Two upright plates hang a root rake on an excavator's wedge coupler. Design one.

From the top cross tube's axis, rake upright, front toward the cab:
- Front boss: 85 mm diameter, 134 mm forward, 172 mm up. It enters from the front.
- Rear boss: 90 mm diameter, 197 mm back, 168 mm up. It drops in from above as the coupler rolls about the front boss.
- Wedge: enters from behind and pushes up on a face that climbs 12° rearward, through a point 400 mm back and 100 mm up. It needs 55 mm of face.
- The tube is 100 mm square with 15 mm corners, and may be 1% oversize.
- A 16 mm plate lies behind, on the tube's top, from 25 to 300 mm back, with a 10 mm fillet along its front edge. The ear is welded to both.

With a stump on an end tine, one ear may take 100 kN upward at the front boss and 100 kN downward at the rear. 300 a year, outdoors.

The front boss tries to open the hook. The weakest section slants up behind it, 62 mm deep: 100 kN × 47 mm / (20 × 62² / 6) = 367 MPa in bending. The section leans 50° from level, so 100 kN × cos 50° = 64 kN also pulls straight across it: 64 kN / (20 × 62) = 52 MPa. Together that is 419 MPa, and the curve raises it locally. S355 would yield, so I use 20 mm quenched plate of 450 HB.

All three bearing faces are laser cut to size in one outline, which keeps them true to each other. The hook's mouth flares by 22° to guide the boss in. The saddle is open above, with a rounded shoulder in front, so the rear boss can roll in. The wedge seat is 75 mm long before its corners are rounded, leaving about 63 mm of flat.

The foot sits on the tube's top and laps 40 mm down its front, with 1.5 mm of play for an oversize tube. Behind that it steps up 16 mm onto the plate, on a slope that clears the plate's front weld.

The model, in OpenSCAD:

```openscad
// Ear, lying flat as it is cut. From the tube's axis, x runs toward the back of the rake and y upward.

$fn = 96;

PLATE_T = 16;                   // the plate behind, on the tube's top
NOTCH_PLAY = 1.5;               // in front of the tube, which may be 1% oversize
TUBE = 100;
TUBE_R = 15;
EAR_T = 20;
EAR_R = 5;
EAR_TOE_Z = 10;
EAR_TOE_W = 4;
HOOK = [-134, 172];
HOOK_D = 85;
LIP_ANGLE = 27;
LIP_L = 58;
BEAK_ANGLE = 5;
BEAK_L = 53;
BEAK_TOP = [-192, 238];
BEAK_R = 14;
BROW = [-112, 265];
BROW_R = 140;
SADDLE = [197, 168];
SADDLE_D = 90;
SHOULDER_ANGLE = 20;
SHOULDER_L = 43;
SHOULDER_R = 25;
PEAK_ANGLE = 14;
PEAK_L = 36;
TAIL_ANGLE = 24;
TAIL_L = 165;
TAIL_END_H = 25;
WEDGE_ANGLE = 12;
WEDGE_L = 75;
WEDGE_R = 10;
BASE_LAP = 25;                  // of the plate behind, on the tube's top

function way(angle) = [cos(angle), sin(angle)];

function arc(centre, radius, start, sweep) =
    let (steps = $fn / 2)
    [for (i = [0 : steps]) centre + radius * way(start + sweep * i / steps)];

// The arc that rounds a corner, on the way from the point before it to the point after it.
function round_corner(radius, before, corner, after) =
    let (
        u = (before - corner) / norm(before - corner),
        v = (after - corner) / norm(after - corner),
        half = acos(u * v) / 2,
        centre = corner + (u + v) / norm(u + v) * radius / sin(half),
        first = corner + u * radius / tan(half) - centre,
        turn = sign(cross(v, u)) * (180 - 2 * half)
    )
    arc(centre, radius, atan2(first.y, first.x), turn);

base_edge = TUBE / 2 - BASE_LAP;
front = -TUBE / 2 - NOTCH_PLAY;
top = TUBE / 2;
hook_low = HOOK + way(LIP_ANGLE - 90) * HOOK_D / 2;
hook_high = HOOK + way(BEAK_ANGLE + 90) * HOOK_D / 2;
lip = hook_low - way(LIP_ANGLE) * LIP_L;
beak = hook_high - way(BEAK_ANGLE) * BEAK_L;
saddle_front = SADDLE - way(SHOULDER_ANGLE) * SADDLE_D / 2;
saddle_rear = SADDLE + way(-PEAK_ANGLE) * SADDLE_D / 2;
shoulder = saddle_front + way(90 + SHOULDER_ANGLE) * SHOULDER_L;
peak = saddle_rear + way(90 - PEAK_ANGLE) * PEAK_L;
tail_top = peak + way(-TAIL_ANGLE) * TAIL_L;
wedge_mouth = tail_top - [0, TAIL_END_H];
wedge_root = wedge_mouth - way(WEDGE_ANGLE) * WEDGE_L;
heel = [wedge_root.x, top + PLATE_T];
base_front = [base_edge - PLATE_T, top];
notch = [front, top];
toe_rear = [front, EAR_TOE_Z];
toe_front = [front - EAR_TOE_W, EAR_TOE_Z];

module ear() {
    linear_extrude(EAR_T)
        polygon(concat(
            round_corner(BEAK_R, hook_high, beak, BEAK_TOP),
            round_corner(BEAK_R, beak, BEAK_TOP, BROW),
            round_corner(BROW_R, BEAK_TOP, BROW, shoulder),
            round_corner(SHOULDER_R, BROW, shoulder, saddle_front),
            arc(SADDLE, SADDLE_D / 2, 180 + SHOULDER_ANGLE, 180 - SHOULDER_ANGLE - PEAK_ANGLE),
            round_corner(EAR_R, saddle_rear, peak, tail_top),
            round_corner(EAR_R, peak, tail_top, wedge_mouth),
            round_corner(EAR_R, tail_top, wedge_mouth, wedge_root),
            round_corner(WEDGE_R, wedge_mouth, wedge_root, heel),
            round_corner(EAR_R, wedge_root, heel, [base_edge, top + PLATE_T]),
            [[base_edge, top + PLATE_T]],
            [base_front],       // down over the plate's front weld
            round_corner(TUBE_R, base_front, notch, toe_rear),
            [toe_rear, toe_front],
            round_corner(EAR_R, toe_front, lip, hook_low),
            arc(HOOK, HOOK_D / 2, LIP_ANGLE - 90, 180 + BEAK_ANGLE - LIP_ANGLE)
        ));
}

ear();
```
